Rear wheels of an open utility vehicle throw mud at the riders and the load. Each needs a cover that fills the arch in the body's side.

Datum: below the axle on the ground, x forward, y out from the centre line, in mm.

- Tyre 457 across, from y = 397 to 613, centre 228.5 up; it can rise 54.
- Above it runs a rail, underside at z = 555, y = 575 to 600, with 3.9 pilot holes at x = ±110, y = 587.5.
- The body's opening is about 357 long at z = 555, and its edges spread downward at 30 degrees from the vertical.
- The frame's outer face is at y = 325.
- Overall width allows y = 700.
- The wheel must come off with the cover in place.
- Sun, stones, frost, salt.
- 4,000 a year, half for each side.

At 4,000 a year an injection mould pays, above all if one shape fits both sides. So the fender is symmetrical fore and aft. It is black PP, an impact copolymer in a UV-stable grade, tough against stones in frost too, with a 4 mm wall all over.

It is a tunnel 290 deep, from y = 350 to about 640, open toward the frame and below. The top is flat under the rail and the legs follow the 30 degree opening, 220 to 230 high and about 596 to 614 apart at the feet. With the tyre fully raised, about 40 mm remains above it.

The outer face is cut back to a lip, 45 mm at the top and 30 along the legs. It stiffens the edge and leaves the wheel free to come off.

The mould opens across the vehicle, so the walls have 1 degree of draft. The part is mounted tilted by that same degree, and its top lies flat on the rail. Two 5.5 mm holes, drilled afterwards, take the screws.

The part in CadQuery (millimetres):

```python
"""Fender. Here y is up and z points outward; the origin is above the axle, at y = 350 and z = 555 of the brief's datum."""

import math
import cadquery as cq

BODY_Y = 600
WAIST_Z = 555
SIDE_RAIL_W = 25
ARCH_TOP = 174
ARCH_H = 230
ARCH_ANGLE = 30
FENDER_Y = 640
FENDER_W = 290
FENDER_LIP = 45
FENDER_DRAFT = 1
WALL = 4


def cos(a): return math.cos(math.radians(a))


def tan(a): return math.tan(math.radians(a))


def outline(foot, shoulder, radius):
    """A sketch through two corners and their mirror image across x = 0, rounded at the shoulders."""
    (fx, fy), (sx, sy) = foot, shoulder
    return (
        cq.Sketch()
        .polygon([(fx, fy), (sx, sy), (-sx, sy), (-fx, fy), (fx, fy)])
        .vertices(">Y")
        .fillet(radius)
    )


def arch(z, out=0):
    """How far the fender's legs stand from its middle at a height."""
    return ARCH_TOP + (WAIST_Z - z) * tan(ARCH_ANGLE) + out / cos(ARCH_ANGLE)


FENDER_SCREWS = [(x, FENDER_W - FENDER_Y + BODY_Y - SIDE_RAIL_W / 2) for x in (-110, 110)]


def fender_body(inset=0):
    """The solid arch, narrowing outward along z; its top is y = 0."""
    def section(z):
        draft = z * tan(FENDER_DRAFT)
        d, low = inset + draft, -ARCH_H + draft - 2 * inset
        profile = outline((arch(WAIST_Z + low, -d), low), (arch(WAIST_Z - d, -d), -d), 14 - inset)
        return profile.moved(cq.Location((0, 0, z)))

    return (
        cq.Workplane("XY")
        .placeSketch(section(-inset), section(FENDER_W - inset))
        .loft(ruled=True)
        .faces(">Z")
        .edges("not <Y")
        .fillet(6 - inset)
    )


opening = (
    cq.Workplane("XY", origin=(0, 0, FENDER_W - 2 * WALL))
    .placeSketch(
        outline(
            (arch(WAIST_Z - ARCH_H, -FENDER_LIP + 10), -ARCH_H),
            (arch(WAIST_Z - FENDER_LIP - 5, -FENDER_LIP + 10), -FENDER_LIP - 5),
            15,
        )
    )
    .extrude(2 * WALL + 1)
)

fender_screws = (
    cq.Workplane("XZ", origin=(0, -WALL - 1, 0))
    .pushPoints(FENDER_SCREWS)
    .circle(5.5 / 2)
    .extrude(-(WALL + 2))
    .rotate((0, 0, 0), (1, 0, 0), FENDER_DRAFT)
)

result = fender_body().cut(fender_body(WALL)).cut(opening).cut(fender_screws)
```
